A talking robot has a small loudspeaker behind a grille in each cheek. The head is lowered over the speakers at assembly, so each must already stand in place on the plate below.

Datum: the centre of the grille, on the cheek's inner face.
- Speaker: 52 mm square, 0.1 kg, cut-out 48 mm, four M3 screws on a 42 mm square. Its flange sits 14 mm behind the datum.
- It looks 5 degrees upwards, so that the descending cheek closes on its foam ring like a wedge.
- Plate: its top is 70 mm below the datum. It has two M4 threads, 40 mm apart across the speaker, 28 mm behind the datum.
- The mount must not rattle.
- 40 a year.

One bend is enough. A strip of 2 mm S235, 56 mm wide, is laser-cut, folded to an L and zinc-plated. The fold is closed to 85 degrees, so the upright leans back by the 5 degrees the speaker needs, with no wedge or shim.

The foot runs inwards from the bend, away from the cheek, and takes the two M4 screws in 4.5 mm holes. These leave a little play for lining the speaker up with the grille.

The upright has the 48 mm cut-out and four 3.4 mm holes. Between them 4 mm of metal remains, and 5.3 mm outside the holes. The load is only 1 N of speaker and the foam's pressure. The sheet is 2 mm thick for stiffness, so that it doesn't buzz.

The part in CadQuery (millimetres):

```python
"""Speaker bracket. The origin is the inside of the grille, z points out through it; the foot lies on the head plate."""

import math
import cadquery as cq

CLEAR = {3: 3.4, 4: 4.5, 5: 5.5, 6: 6.6, 8: 9}  # clearance holes
WALL = 3
BODY_R = 225
NECK_Z = 958
GRILLE_Z = 1028
SPEAKER_IN = 14
SPEAKER_TILT = 5
THIN = 2
SPEAKER_FOOT = (20, 194)

SPEAKER_SEAT = cq.Location((0, 0, 0), (1, 0, 0), -SPEAKER_TILT) * cq.Location((0, 0, -SPEAKER_IN))  # from the inside of a grille

SPEAKER_CUT = 48  # cut-out
SPEAKER_PITCH = 42  # between the screw holes, both ways

foot, screws = NECK_Z - GRILLE_Z, SPEAKER_FOOT[1] - BODY_R + WALL
top = (SPEAKER_SEAT * cq.Location((0, 30, 0))).toTuple()[0]
under = (SPEAKER_SEAT * cq.Location((0, 30, -THIN))).toTuple()[0]
slope = math.tan(math.radians(SPEAKER_TILT))
heel = top[2] + (top[1] - foot) * slope
inner_heel = under[2] + (under[1] - foot - THIN) * slope

bracket = (
    cq.Workplane("YZ")
    .polyline([
        top[1:],
        (foot, heel),
        (foot, screws - 7),
        (foot + THIN, screws - 7),
        (foot + THIN, inner_heel),
        under[1:],
    ])
    .close()
    .extrude(28, both=True)
    .edges(cq.selectors.NearestToPointSelector((0, foot + THIN, inner_heel)))
    .fillet(THIN)
    .edges(cq.selectors.NearestToPointSelector((0, foot, heel)))
    .fillet(2 * THIN)
)

seat = cq.Workplane(cq.Plane(SPEAKER_SEAT))
bracket = (
    bracket
    .cut(seat.circle(SPEAKER_CUT / 2).extrude(-THIN))
    .cut(seat.rarray(SPEAKER_PITCH, SPEAKER_PITCH, 2, 2).circle(CLEAR[3] / 2).extrude(-THIN))
    .cut(
        cq.Workplane("XZ", origin=(0, foot, 0))
        .pushPoints([(s * SPEAKER_FOOT[0], screws) for s in (-1, 1)])
        .circle(CLEAR[4] / 2)
        .extrude(-THIN)
    )
)

result = bracket
```
